- A drone's landing leg is swung by a crank. This piece joins crank and leg; two work side by side on each leg.
- It turns on two steel sleeves, 6 mm outside and 3 mm long, whose axes are parallel and 35.3 mm apart. Each sleeve stands between two flat faces, so 3 mm is all the room along the axis.
- Worst load: a hard landing pushes the two sleeves toward each other with 1.65 kN on each piece.
- Motion: slow, a few swings a flight.
- Outdoors, dry, without regular greasing.
- 8,000 a year.

The load is pure compression on a short length, so a flat bar does it. I cut it by laser from 2.5 mm 6061-T6 sheet, 10 mm wide with round ends. That leaves 0.5 mm of side play on the 3 mm sleeves.

The shank sees 1650 / (10 x 2.5) = 66 MPa, and the eye 1650 / (6 x 2.5) = 110 MPa from its sleeve. Across the thin side it would yield and buckle at a little under 5 kN, nearly three times the load.

A laser leaves a slightly tapered, rough hole, which would wear as a bearing. The eyes are therefore cut to 5.8 mm, which leaves the reamer 0.3 mm, and reamed to 6.1 mm, 35.3 mm apart. Tumbling takes off the burrs, and anodising gives the faces a harder skin.

CAD program (build123d, mm):

```python
"""Leg link."""

import math
from functools import cache
from build123d import *

SPLAY = 24.5
SERVO_AT = (34, 35)
LINK_SLEEVE = (4.2, 6, 3)
CRANK_R = 18
OVER_CENTRE = 3
HORN = (15, -26)  # the leg's sleeve, from the leg's pivot, before the leg is splayed
LINK_T, LINK_W, LINK_PIN = 2.5, 10, LINK_SLEEVE[1]
sin = lambda a: math.sin(math.radians(a))
cos = lambda a: math.cos(math.radians(a))
tan = lambda a: math.tan(math.radians(a))
CUT = Mode.SUBTRACT


def turn(point, angle):
    x, y, *rest = point
    return (x * cos(angle) - y * sin(angle), x * sin(angle) + y * cos(angle), *rest)


def angle_of(a, b):
    return math.degrees(math.atan2(b[1] - a[1], b[0] - a[0]))


HORN_DOWN = turn(HORN, SPLAY)
CRANK_DOWN = angle_of(SERVO_AT, HORN_DOWN) + OVER_CENTRE
CRANK_PIN = (SERVO_AT[0] + CRANK_R * cos(CRANK_DOWN), SERVO_AT[1] + CRANK_R * sin(CRANK_DOWN))
LINK_L = math.dist(CRANK_PIN, HORN_DOWN)


def prism(sketch, start, end, draft=0, plane=Plane.XY, mode=Mode.ADD):
    """Extrudes a sketch from start to end along the plane's normal; it narrows by the draft."""
    body = extrude(sketch, amount=abs(end - start), dir=(0, 0, 1), mode=Mode.PRIVATE)
    if draft:
        body = body.solid().draft(body.faces() - body.faces().filter_by(Axis.Z), Plane.XY, draft)
    return add((body if end > start else body.mirror(Plane.XY)).moved(plane.offset(start).location), mode=mode)


def post(d, start, end, draft=0, at=((0, 0),), plane=Plane.XY, mode=Mode.ADD):
    """Round bosses or cored holes, d across at start."""
    length, way = abs(end - start), plane.z_dir * math.copysign(1, end - start)
    feet = [Plane(plane.from_local_coords((x, y, start)), plane.x_dir, way) for x, y in at]
    add([Solid.make_cone(d / 2, d / 2 - length * tan(draft), length, f) if draft else Solid.make_cylinder(d / 2, length, f) for f in feet], mode=mode)


def sheet(sketch, thickness, holes=(), windows=()):
    """A flat piece; holes: (diameter, places)."""
    with BuildPart() as piece:
        prism(sketch, 0, thickness)
        for window in windows:
            prism(window, 0, thickness, mode=CUT)
        for d, places in holes:
            post(d, 0, thickness, at=places, mode=CUT)
    return piece.part


def slots(places, length, width):
    """Slots at (x, y, angle)."""
    with BuildSketch() as sketch:
        with Locations(*[Location((x, y, 0), angle) for x, y, angle in places]):
            SlotOverall(length, width)
    return sketch.sketch


@cache
def make_leg_link(eye=LINK_PIN + 0.1):
    return sheet(slots([(LINK_L / 2, 0, 0)], LINK_L + LINK_W, LINK_W), LINK_T, [(eye, [(0, 0), (LINK_L, 0)])])


result = make_leg_link()
```
